- Job: carries a geared servo axis on a packaging machine's wall. 2,500 a year.
- Datum: the gearhead's front face, 70 mm across, on the shaft's axis.
- Gearhead: a spigot of 49.96 mm stands 8 mm out of that face. Eight M5 threads, 10.6 mm deep, lie on a 62 mm circle, the first at 22.5° to the horizontal.
- Machine wall: flat, with four M6 fixings on a 102 mm square about the axis. Nothing may stand proud on this side.
- A turning pulley hub begins 9 mm in front of the datum and must not touch the part.
- Load: 79 N m about the axis, and 2,000 N radially at 22.5 mm in front of the datum.
- The machine is hosed down. Width available: 140 mm.

The part joins two hole patterns, so a flat plate does it: 120 mm square and 8 mm thick. It ends flush with the spigot and 1 mm short of the pulley.

It is laser-cut from 6061-T6. The 50 mm bore, the holes and the edges are then milled, because the bore centres the gearhead. Black paint protects it, but the bore, the 70 mm seat of the gearhead, the wall side with its eight counterbores and the spots under the four M6 heads must be masked. A coat of only 0.03 mm would take 0.06 mm off the bore, where the spigot has 0.04 mm of play, and paint under the clamped faces would settle and cost preload.

Eight M5 screws go in from the wall side. Their counterbores are 5.2 mm deep, so the 5 mm heads lie just under the face. That leaves 2.8 mm under each head: 5 kN of preload on a head of 8.5 mm presses with about 150 MPa, which the alloy bears. With a friction of 0.2 the screws hold 8 × 5,000 × 0.2 × 0.031 = 248 N m, three times the peak torque.

The four 6.6 mm holes keep 5.7 mm of metal to the edge between their chamfered mouths. The edges of outline and bore are broken, and the corners have a 7 mm radius.

CAD program (FreeCAD, mm):

```python
"""Mounting plate. z = 0 is the wall side; the datum, the gearhead's front face, lies at z = 8, and +Z points toward the gearhead."""

import FreeCAD as App
import Part
from FreeCAD import Vector
from math import cos, radians, sin

EDGE = 0.3  # broken edges and lead-ins
CLEAR = {3: 3.4, 4: 4.5, 5: 5.5, 6: 6.6}
PLATE_W, PLATE_T, PLATE_R, PLATE_PITCH, PLATE_CHAMFER_D = 120, 8, 7, 102, 7.8
PILOT_D = 50
FACE_PCD = 62
PLATE_SINK_D, PLATE_SINK = 9.5, 5.2


def polar(r, angle):
    return r * cos(radians(angle)), r * sin(radians(angle))


def circle_of(pcd, count, start=0):
    return [polar(pcd / 2, start + k * 360 / count) for k in range(count)]


def corners(a, b):
    return [(a, b), (-a, b), (-a, -b), (a, -b)]


FACE_SCREWS = circle_of(FACE_PCD, 8, 22.5)  # at 5 kN each their friction holds 250 N m
PLATE_HOLES = corners(PLATE_PITCH / 2, PLATE_PITCH / 2)

plate = Part.makeBox(PLATE_W, PLATE_W, PLATE_T, Vector(-PLATE_W / 2, -PLATE_W / 2, 0))
plate = plate.makeFillet(PLATE_R, [e for e in plate.Edges if e.BoundBox.ZLength > PLATE_T / 2])
plate = plate.cut(Part.makeCylinder(PILOT_D / 2, PLATE_T))
plate = plate.makeChamfer(EDGE, [e for e in plate.Edges if e.BoundBox.ZLength < PLATE_T / 2])

holes = []
for x, y in PLATE_HOLES:
    sink = (PLATE_CHAMFER_D - CLEAR[6]) / 2  # depth of the 90 degree countersink
    holes.append(Part.makeCylinder(CLEAR[6] / 2, PLATE_T, Vector(x, y, 0)))
    holes.append(Part.makeCone(CLEAR[6] / 2, PLATE_CHAMFER_D / 2, sink, Vector(x, y, PLATE_T - sink)))
for x, y in FACE_SCREWS:
    holes.append(Part.makeCylinder(CLEAR[5] / 2, PLATE_T, Vector(x, y, 0)))
    holes.append(Part.makeCylinder(PLATE_SINK_D / 2, PLATE_SINK, Vector(x, y, 0)))
for places, d in ((PLATE_HOLES, CLEAR[6]), (FACE_SCREWS, PLATE_SINK_D)):
    for x, y in places:
        holes.append(Part.makeCone(d / 2 + EDGE, d / 2, EDGE, Vector(x, y, 0)))

for hole in holes:
    plate = plate.cut(hole)

result = plate.removeSplitter()
Part.show(result)
```
